This is a visible corner foot for a low sideboard with the character of an old lacquered chest; it serves at the front right and, turned half round, at the rear left. Measure outward from its upright joint with the long rail and up from the sole. The long rail is 44 thick and 48 high, flush with the foot's show face, with its top 96 above the sole. A side rail of the same height meets the foot's rear face and copies its outer curve. A waist strip lies on top and ends 27 out. A 20 mm glide goes under the sole. The worst load is about 1.4 kN on one corner, when a child hangs on a loaded cabinet's door. A flat 0.5 mm covering must wrap the curved side without cuts. We need 400 a year, made without moulds.

Beech, routed from a block with the grain upright, gives the shape without a mould. The outline is the same through the full 58 depth, so a flat covering bends one way only. It bulges to 70 and returns under a hollow curl of 14 radius, which a 20 cutter can enter.

The narrowest section, beside the curl, is 39 by 58. The glide stands 25.5 out, about 23 from the middle of that section. At 1.4 kN the bending stress is 1,400 × 23 / 14,700 = 2.2 N/mm², which is low for beech.

Two 8 mm dowel holes, 21 deep, face each rail. The pairs lie at different heights and don't meet. The flat of the sole is just wide enough for the glide, and its screw pilot goes 18 deep where about 24 of wood stands under the curl.

The part in FreeCAD (millimetres):

```python
"""Right foot."""

import math

import FreeCAD as App
import Part
from FreeCAD import Vector

CLOTH = 0.5  # thickness, and the radius to which the wood is sanded under a fold
FOOT_W, FOOT_D, FOOT_H = 70, 58, 96
BULGE, SHOULDER_R, HEEL_R = 32, 20, 8
CURL_X, CURL_R, TOE_X, TOE_R = 15, 14, 13, 1
CROWN = 2  # flat on the bulge, from which the cloth turns under the side rail
RAIL_H = 48
RAIL_T = 44
GLIDE_T = 4
GLIDE_SUNK = 1.5
DOWEL_D = 8
DOWEL_L = 40
GLUE_ROOM = 1
GLIDE_SCREW = (3, 20)
PILOT = {3: 2, 3.5: 2.5, 4: 2.8}
RAIL_DOWELS = (12, 36)  # above a rail's underside
SIDE_DOWELS = (18, 44)  # outward from a side rail's inner face
SOLE_Z = GLIDE_T + CLOTH
GLIDE_X = (TOE_X + FOOT_W - BULGE) / 2
DOWEL_HOLE = DOWEL_L / 2 + GLUE_ROOM


def scroll():
    """Outline of a foot, outward from its joint with the long rail."""
    under = FOOT_H - RAIL_H
    toe = under - 2 * CURL_R
    # the bulge's arcs meet the crown at a tangent
    rise = (FOOT_H - CROWN) / 2
    bulge_r = (BULGE**2 + rise**2) / (2 * BULGE)
    bulge_x = FOOT_W - bulge_r + math.sqrt(bulge_r**2 - (rise / 2) ** 2)

    def line(*points):
        return Part.LineSegment(*[Vector(x, 0, z) for x, z in points]).toShape()

    def arc(*points):
        return Part.Arc(*[Vector(x, 0, z) for x, z in points]).toShape()

    return Part.Wire([
        line((FOOT_W - BULGE, FOOT_H), (0, FOOT_H)),
        line((0, FOOT_H), (0, under)),
        line((0, under), (CURL_X, under)),
        arc((CURL_X, under), (CURL_X + CURL_R, under - CURL_R), (CURL_X, toe)),
        line((CURL_X, toe), (TOE_X, toe)),
        line((TOE_X, toe), (TOE_X, 0)),
        line((TOE_X, 0), (FOOT_W - BULGE, 0)),
        arc((FOOT_W - BULGE, 0), (bulge_x, rise / 2), (FOOT_W, rise)),
        line((FOOT_W, rise), (FOOT_W, rise + CROWN)),
        arc((FOOT_W, rise + CROWN), (bulge_x, FOOT_H - rise / 2), (FOOT_W - BULGE, FOOT_H)),
    ])


hand = 1

foot = Part.Face(scroll()).extrude(Vector(0, FOOT_D, 0))
foot.translate(Vector(0, -FOOT_D / 2, 0))
for x, z, radius in (
    (TOE_X, FOOT_H - RAIL_H - 2 * CURL_R, TOE_R),
    (TOE_X, 0, TOE_R),
    (FOOT_W - BULGE, FOOT_H, SHOULDER_R),
    (FOOT_W - BULGE, 0, HEEL_R),
):
    middle = Vector(x, 0, z)
    corner = min(foot.Edges, key=lambda e: e.CenterOfMass.distanceToPoint(middle))
    foot = foot.makeFillet(radius, [corner])

rail_holes = [
    Part.makeCylinder(
        DOWEL_D / 2,
        DOWEL_HOLE,
        Vector(0, hand * (RAIL_T - FOOT_D) / 2, FOOT_H - RAIL_H + z),
        Vector(1, 0, 0),
    )
    for z in RAIL_DOWELS
]
side_holes = [
    Part.makeCylinder(
        DOWEL_D / 2,
        DOWEL_HOLE,
        Vector(x, hand * FOOT_D / 2, FOOT_H - RAIL_H / 2),
        Vector(0, -hand, 0),
    )
    for x in SIDE_DOWELS
]
screw_d, screw_l = GLIDE_SCREW
glide_pilot = Part.makeCylinder(
    PILOT[screw_d] / 2,
    screw_l - (SOLE_Z - GLIDE_SUNK) + 1,
    Vector(GLIDE_X, 0, 0),
)

result = foot.cut(rail_holes + side_holes + [glide_pilot])
Part.show(result)
```
